- Joins magnets, shaft and propeller in a small drone motor at 19,100 rpm. Heights in mm above the motor's mounting face.
- Shaft: 1.5 diameter, pressed in; its collar stops this part at 10.5.
- Steel ring: 14 outside, 13 bore, bonded on; its top is at 10.8.
- Twelve arc magnets inside the ring, 24° each, radii 5.7 to 6.48, tops at 9.3. They must be evenly spaced.
- Standing still inside: core of radius 5.5 up to 9.1; coils and bearing tube up to 10.2.
- Propeller: seat at 13.3, two M2 x 6 screws 5 apart, through a 3.6 hub.
- Torque 7.8 mN m at most, pull 1.3 N upward.
- The coils need cooling air through the top.
- Needed: 12,000 a year.

The part must run true and weigh little, so I turn it from 6061 and mill the openings.

A spigot of 12.96 mm centres the steel ring, with 0.04 mm for the bond. It ends in twelve fingers, 0.8 mm long, with 24.5° pockets between them. The pockets space the magnets without a separate jig.

The underside lies at 10.5 mm, 0.3 mm above the bearing tube. Up to the seat that leaves 2.8 mm, and the propeller screws enter 2.4 mm of it. The bore is 1.48 mm for a 0.02 mm press. Holding 1.3 N takes only about 1 MPa of pressure on its 12.5 mm² at a friction of 0.1.

Six vents between spokes 1.2 mm wide let air down to the coils. A spoke starts behind each screw hole, where the metal is thinnest. The top slopes from the 14 mm rim to an 8 mm seat, which takes off weight where nothing bears.

The part in build123d (millimetres):

```python
"""Bell."""

from math import cos, radians, sin
from build123d import *

M2 = 2
MOTOR_D = 14
RING_TOP = 10.8
RING_BORE = 13
POLES = 12
MAGNET_ARC = 24
FINGER_H, POCKET_ARC = 0.8, MAGNET_ARC + 0.5  # twelve fingers on the bell's spigot space the magnets
BOND = 0.04  # play on the diameter of a bonded seat
SPIGOT_Z, CEILING_Z, RECESS_D = 9.3, 10.5, 12
RIM_TOP, BELL_TOP, SEAT_D = 11.3, 13.3, 8
SPOKES, SPOKE_W, VENT_IN, VENT_OUT, VENT_R = 6, 1.2, 3.9, 5.9, 0.8
SHAFT_D = 1.5
SHAFT_PRESS = 0.02
SHAFT_CHAMFER = 0.15
LEAD_IN = 0.1
PROP_SCREWS = 5


def pair(x, y):
    return [(x, y), (-x, y)]


def turned(u, v, angle, about=(0, 0)):
    a = radians(angle)
    return about[0] + u * cos(a) - v * sin(a), about[1] + u * sin(a) + v * cos(a)


def revolved(profile):
    """The section (radius, z) of a round piece, ready to revolve about Z."""
    with BuildSketch(Plane.XZ, mode=Mode.PRIVATE) as section:
        with BuildLine():
            Polyline(*profile, close=True)
        make_face()
    return section.sketch


def bell_vent():
    """The opening between two spokes, about +x."""
    with BuildSketch(mode=Mode.PRIVATE) as vents:
        Circle(VENT_OUT)
        Circle(VENT_IN, mode=Mode.SUBTRACT)
        with PolarLocations(VENT_OUT, SPOKES, 180 / SPOKES):
            Rectangle(2 * VENT_OUT, SPOKE_W, mode=Mode.SUBTRACT)
    vent = vents.faces().sort_by(Axis.X)[0].rotate(Axis.Z, 180)
    return vent.fillet_2d(VENT_R, vent.vertices())


rim, spigot, bore, tips = MOTOR_D / 2, (RING_BORE - BOND) / 2, (SHAFT_D - SHAFT_PRESS) / 2, SPIGOT_Z - FINGER_H
vent = bell_vent()
with BuildPart() as bell:
    revolve(revolved([
        (bore, CEILING_Z + SHAFT_CHAMFER), (bore + SHAFT_CHAMFER, CEILING_Z), (RECESS_D / 2, CEILING_Z), (RECESS_D / 2, tips), (spigot - LEAD_IN, tips), (spigot, tips + LEAD_IN),
        (spigot, RING_TOP), (rim - LEAD_IN, RING_TOP), (rim, RING_TOP + LEAD_IN), (rim, RIM_TOP), (SEAT_D / 2, BELL_TOP), (bore, BELL_TOP)]), Axis.Z)
    with BuildSketch(Plane.XY.offset(tips)):  # a pocket for each magnet's end
        with PolarLocations(0, POLES):
            Polygon(*[turned(r, 0, side * POCKET_ARC / 2) for r, side in ((VENT_IN, -1), (rim, -1), (rim, 1), (VENT_IN, 1))], align=None)
    extrude(amount=FINGER_H, mode=Mode.SUBTRACT)
    with BuildSketch(Plane.XY.offset(CEILING_Z)):
        with PolarLocations(0, SPOKES, 180 / SPOKES):
            add(vent)
    extrude(amount=BELL_TOP - CEILING_Z, mode=Mode.SUBTRACT)
    with Locations(*pair(PROP_SCREWS / 2, 0)):
        Hole(M2 / 2, BELL_TOP + 1)

result = bell.part
```
